A gait trainer leans back when an actuator pushes a hollow leg down out of its front tower. This part sits in the foot of the leg and passes the push to the plate on which the leg stands.

Datum: the leg's axis where it meets the plate. The plate is tipped 4° from square to the axis, lower at the front.

- The leg is steel tube, 40 mm fore and aft by 30, wall 2, with inner corners of 2 mm radius, welded to the plate.
- The actuator's rod, 20 mm thick, comes down the axis. Its 12 mm cross hole runs fore and aft, 17 mm above the datum, and the rod ends 11 mm below that hole. An unhardened 12 × 35 parallel pin (ISO 2338) goes through.
- The leg's front wall has two countersunk M3 holes, 30 mm up and 6.5 mm to each side.
- The actuator's tube comes down to 39 mm.
- Load 1,500 N, downward. Water drains through a 9 mm hole in the plate at the datum.
- 300 a year.

The push is pure compression onto the plate, so the part is a block that stands on it, and no weld or screw carries the load. I saw it from 35 × 25 mm aluminium bar, with the lower end cut at 4° so that it stands flat, and mill its four long edges to a radius of 2.5 mm, to clear the tube's inner corners. It is 37 mm high on the axis, 2 mm under the actuator's tube.

The block touches the leg's front wall, where its screws draw it up, and leaves 1 mm behind and 0.5 at each side to slide in.

A 20.5 mm bore takes the rod and runs right through, so water on top of the block still reaches the drain. Water that runs down the leg's walls gets into the gaps behind and beside the block, and a plain flat foot would shut it in there, up to 37 mm deep. So I mill a groove 3 mm wide and 2 mm deep in the foot, from the rear face to the bore, which lets it out to the drain. What surface tension holds in the narrow gaps is left to dry.

The bore leaves walls of 7.75 and 6.75 mm, front and rear, for the pin: 1,500 / (12 × 14.5) = 9 MPa. The pin is pressed in flush with the block, so once in the leg it cannot creep out.

The M3 threads sit beside the bore's crown, where the wall is about 10 mm thick. They only carry the leg's own weight when the front is lifted.

The part in build123d (millimetres):

```python
"""Leg block. Stands on the plate inside the leg and takes the actuator's push. The leg's walls shut its pin in.
The origin lies on the leg's axis, 429.05 above the brief's datum; X points forward and Z up the axis."""

import math
from build123d import *

X, Y, Z = Vector(1, 0, 0), Vector(0, 1, 0), Vector(0, 0, 1)
SIDES = {-1: "right", 1: "left"}
BOTTOM = (Align.CENTER, Align.CENTER, Align.MIN)
AXLE_Z = 493
TOWER_LEAN = 4
TILT_LEG = (40, 30, 2)
TILT_CLOSED = 412
LEG_BLOCK, LEG_BLOCK_TOP, LEG_SCREW_Y, LEG_SCREW_Z = (35, 25, 2.5), -392, 6.5, -399
LEG_BLOCK_X = (TILT_LEG[0] - LEG_BLOCK[0]) / 2 - TILT_LEG[2]
CASTOR_H = 60
CASTOR_PLATE_T = 5
PUSH_ROD_D = 20
PIN_D = 12
FOOT_GROOVE = (3, 2)  # width and depth


def sin(degrees):
    return math.sin(math.radians(degrees))


def cos(degrees):
    return math.cos(math.radians(degrees))


def facing(point, way, across=None):
    """A place at the point whose z points along way."""
    return Location(Plane(point, x_dir=across or (Y if abs(way.X) > 0.9 else X), z_dir=way))


def drill(points, way, d, depth, sink=0):
    """Holes from the points along way; sink is the diameter of a 90 degree countersink."""
    with Locations(*[facing(p, way) for p in points]):
        Cylinder(d / 2, depth, align=BOTTOM, mode=Mode.SUBTRACT)
        if sink:
            Cone(sink / 2, d / 2, (sink - d) / 2, align=BOTTOM, mode=Mode.SUBTRACT)


TILT_LEG_FOOT = (CASTOR_H + CASTOR_PLATE_T - AXLE_Z) / cos(TOWER_LEAN)

foot, front = TILT_LEG_FOOT, LEG_BLOCK_X + LEG_BLOCK[0] / 2
with BuildPart() as block:
    with BuildSketch(Plane((LEG_BLOCK_X, 0, LEG_BLOCK_TOP))):
        RectangleRounded(*LEG_BLOCK)
    extrude(amount=foot - 5 - LEG_BLOCK_TOP)
    split(bisect_by=Plane((0, 0, foot), z_dir=(sin(TOWER_LEAN), 0, cos(TOWER_LEAN))))
    with Locations(Pos(0, 0, foot) * Rot(0, TOWER_LEAN, 0)):  # from the rear face to the bore, it drains the gaps round the block
        Box(LEG_BLOCK[0], FOOT_GROOVE[0], 2 * FOOT_GROOVE[1], align=(Align.MAX, Align.CENTER, Align.CENTER), mode=Mode.SUBTRACT)
    drill([(0, 0, LEG_BLOCK_TOP)], -Z, PUSH_ROD_D + 0.5, 50, sink=PUSH_ROD_D + 2)
    drill([(front, 0, -TILT_CLOSED)], -X, PIN_D, LEG_BLOCK[0])
    drill([(front, s * LEG_SCREW_Y, LEG_SCREW_Z) for s in SIDES], -X, 3, front)

result = block.part
```
